Status light from an LED on a circuit board has to reach the front of a battery module. Heights are from the module's underside and depths from its front face. A 0.3 mm metal shield, front at depth 0.5 mm, has a 4.7 x 3.3 mm opening centred at height 6.2 mm. The board is 1.57 mm thick with its top at height 8.57 mm; it starts at depth 27.5 mm and has a 2.2 mm hole at depth 30 mm, on the opening's centreline, with the LED behind it. A post on the cover comes down over that hole to height 11.1 mm. The piece is fitted through the shield from behind, then lowered with it onto the board, and must stay put without glue. The run is 30,000 a year.

Clear PC, injection moulded in a polished cavity, carries the light round the step between board and opening. The mould parts on the middle plane, and no section is thicker than about 4.4 mm.

- The lens is 4.4 x 3 mm, 0.15 mm clear all round, and stands 1.2 mm proud so that it shows from the side.
- A collar 0.7 mm larger all round stops behind the shield, so the lens can't be pulled out forwards.
- A bar 3 mm wide rises at about 9 degrees to the board. A gentle slope loses less light than a sharp corner.
- The toe rests on the board and is 2.2 mm high, which leaves 0.3 mm below the cover's post.
- A 2 mm peg under the toe drops through the board and 0.8 mm beyond, with a chamfered end to find the hole. The post's gap is too small for the peg to climb out.

CAD program (FreeCAD, mm):

```python
"""Light pipe. A lens through the shield, a collar behind it, and a bar that rises to the LED; a peg under its toe stands in the board."""

import FreeCAD as App
import Part
from FreeCAD import Vector

entry = 0.4
sheet = 0.3
shield_y = 0.5
tip_y = 26.5
pipe_z, pipe_w, pipe_h, pipe_proud, collar = 6.2, 4.4, 3, 1.2, 0.7
toe_l, toe_h, pipe_peg_d = 4.2, 2.2, 2
board_y = tip_y + 1
board_z = 7
board_t = 1.57
board_top = board_z + board_t
pipe_peg_y = board_y + 2.5

back, low, high = shield_y + sheet, pipe_z - pipe_h / 2, pipe_z + pipe_h / 2
heel, toe = board_y - 1, board_y + toe_l

lens = Part.makeBox(
    pipe_w, sheet + pipe_proud, pipe_h,
    Vector(-pipe_w / 2, shield_y - pipe_proud, low),
)
lens = lens.makeFillet(0.6, [e for e in lens.Edges if e.BoundBox.YLength > sheet])

flange = Part.makeBox(
    pipe_w + 2 * collar, 1.2, pipe_h + 2 * collar,
    Vector(-pipe_w / 2 - collar, back, low - collar),
)

profile = [
    (back, low), (3, low), (heel, board_top), (toe, board_top),
    (toe, board_top + toe_h), (heel, board_top + toe_h), (3, high), (back, high),
]
points = [Vector(-pipe_h / 2, y, z) for y, z in profile]
bar = Part.Face(Part.makePolygon(points + points[:1])).extrude(Vector(pipe_h, 0, 0))

peg = Part.makeCylinder(
    pipe_peg_d / 2, board_t + 2 * entry,
    Vector(0, pipe_peg_y, board_z - 2 * entry),
)
peg = peg.makeChamfer(entry, [e for e in peg.Edges if e.BoundBox.ZMax < board_z - entry])

result = lens.multiFuse([flange, bar, peg]).removeSplitter()
Part.show(result)
```
